The rear frame of a rail-bound forging manipulator needs a top that ties its walls together and carries equipment. Three a year. Datum: middle of the frame, x across, y rearward.
- Supports: cross walls 3,700 mm long at y = ±775 to ±975; side plates along the frame at x = ±(1,850 to 2,000) and ±(2,300 to 2,450). Between the cross walls a vent slot, 25 mm high, parts the side plates from the top, so they carry it only at their ends. The frame is 4,900 by 1,950 mm.
- An oil tank without a floor of its own stands at x = -2,400 to 1,100, y = -835 to 975, with oil up to 1,310 mm deep. It must not leak.
- A cabinet on four M20 feet, 900 × 360 mm apart, centred at (1,800, 475); its cables leave downward at (1,520, 625) through 150 mm.
- A grease pump on four M20 feet, 380 mm square, centred at (1,900, -525).
- A 150 mm way for the return hose at (1,650, -75).
- An earth point underneath, near the cables.
- Feet are 40 mm thick.

One plate can close the frame and serve as the tank's floor, which saves a second plate and its seams. I flame-cut it from S355, 4,900 × 1,950 × 60 mm, and weld it to the walls below and the tank sides above.

Oil 1.31 m deep presses with about 11 kPa, and the plate adds 4.6 kPa. Over the 1,550 mm between the cross walls a strip sees 15.8 × 1.55² / 8 = 4.7 kN m per metre, only 8 MPa. Strength therefore does not set the 60 mm. Nor do the feet: an M20 × 70 through a 40 mm foot takes 30 mm of thread, without nuts underneath, and half the thickness would give that. The rest stiffens the tie between the walls.

The eight foot holes miss both the side plates and the tank. Two 150 mm holes pass the cables and the return hose. The earth thread, M8 and 18 mm deep, is blind from below at (1,520, 365), so water on top cannot reach it. Cut edges are broken before painting. The earth thread and the face round it are masked, for paint under the lug would insulate it.

The model, in FreeCAD:

```python
"""Roof."""

import FreeCAD as App
import Part
from FreeCAD import Vector

PITCH = {4: 0.7, 8: 1.25, 12: 1.75, 16: 2, 20: 2.5, 22: 1.5, 24: 3, 33: 2, 36: 4, 48: 5, 60: 2, 64: 6, 110: 6, 210: 4}
TAP_DEPTH = 48
GAUGE = 4300
WALL_END = 5850
BOGIE_W = 600
HOUSE_END = 7800
ROOF_T = 60
LID_FEET = 380
GREASE_PUMP_AT = (1900, 6300)
RETURN_HOLE = (1650, 6750)
CABLE_HOLE = Vector(-280, 150, 0)
CABINET_AT = (1800, 7300)
CABINET_FEET = (900, 360)
ROOF_EARTH = Vector(0, -260, 0)


def tapped(at, way, d, depth=TAP_DEPTH):
    """A blind thread from the face at a point, going in along way."""
    thread = Part.makeCylinder(d / 2, depth, at, way)
    drill = Part.makeCylinder((d - PITCH[d]) / 2, depth + 3 * PITCH[d], at, way)
    return thread.fuse(drill)


def hole(x, y, r):
    """A hole through the roof."""
    return Part.makeCylinder(r, ROOF_T + 2, Vector(x, y, -ROOF_T / 2 - 1))


def feet(x, y, dx, dy):
    """Four holes on a rectangle about a point."""
    return [hole(x + i * dx / 2, y + j * dy / 2, 10) for i in (-1, 1) for j in (-1, 1)]


middle = (WALL_END + HOUSE_END) / 2
length = GAUGE + BOGIE_W
width = HOUSE_END - WALL_END
roof = Part.makeBox(length, width, ROOF_T, Vector(-length / 2, -width / 2, -ROOF_T / 2))

cabinet = Vector(CABINET_AT[0], CABINET_AT[1] - middle, 0)
cable = cabinet + CABLE_HOLE
holes = feet(cabinet.x, cabinet.y, *CABINET_FEET)
holes += feet(GREASE_PUMP_AT[0], GREASE_PUMP_AT[1] - middle, LID_FEET, LID_FEET)
# cables from the cabinet, and the return line
holes += [hole(cable.x, cable.y, 75), hole(RETURN_HOLE[0], RETURN_HOLE[1] - middle, 75)]
holes.append(tapped(cable + ROOF_EARTH + Vector(0, 0, -ROOF_T / 2), Vector(0, 0, 1), 8, 18))

result = roof.cut(holes)
Part.show(result)
```
